A square sample cell needs a clear wall to close one side of a U formed by two quartz-glass side walls and a quartz floor. Taking the middle of this wall's inner bottom edge as datum, the side walls' edges butt against it from 5 to 6.25 mm on either side over a height of 45 mm, the floor meets it over the lowest 2 mm, and a 5 mm wide beam of 220 to 2000 nm crosses its middle between 6 and 22.5 mm up. The tightest holder leaves 1.32 mm outward, of which at least 0.05 mm stays free; fingers press with 3 N about 4 mm below the rim, a loose cover sits on top, solvents, dilute acid and 121 °C steam must draw nothing out, and the yearly need is 20,000.

Quartz glass is clear at 220 nm, and it can be fused to the quartz side walls without glue. The part is a flat plate cut from sheet and ground, so its inner face can be polished before the cell is closed.

It is 12.5 mm wide, to cover both side walls to their outer faces. That gives a seam 1.25 mm wide along each side and leaves the 10 mm between them clear. The 1.25 mm thickness uses the room in the holder and keeps 0.07 mm free. With 3 N at mid-span, an 8 mm high strip sees 3.6 MPa, against 6.8 MPa allowed.

This plate carries two of the cell's upright corners, so the outer face is chamfered 0.25 mm all round, outside the beam, and so are the four short edges through the thickness. The inner rim edge is broken 0.1 mm, only across the mouth; the long inner edges stay square for the seams.

CAD program (CadQuery, mm):

```python
"""Wide window. Inner face on z = 0, foot on y = 0. It carries two of the cell's upright corners."""

import cadquery as cq

PATH = 10.0             # both light paths of the standard cuvette
WIDTH = 12.5            # fits the standard cuvette holder, 12.65 to 13
HEIGHT = 45.0
EDGE = 0.25             # chamfer on the outer edges
MOUTH_EDGE = 0.1        # the mouth's edges are broken against chipping
WALL = (WIDTH - PATH) / 2

window = (
    cq.Workplane("XY")
    .box(WIDTH, HEIGHT, WALL, centered=(True, False, False))
    .edges(">Z or |Z")
    .chamfer(EDGE)
)
mouth = (
    cq.Workplane("XZ", origin=(0, HEIGHT, -PATH / 2))
    .rect(PATH + 2 * MOUTH_EDGE, PATH + 2 * MOUTH_EDGE)
    .extrude(2 * MOUTH_EDGE, taper=45)
)

result = window.cut(mouth)
```
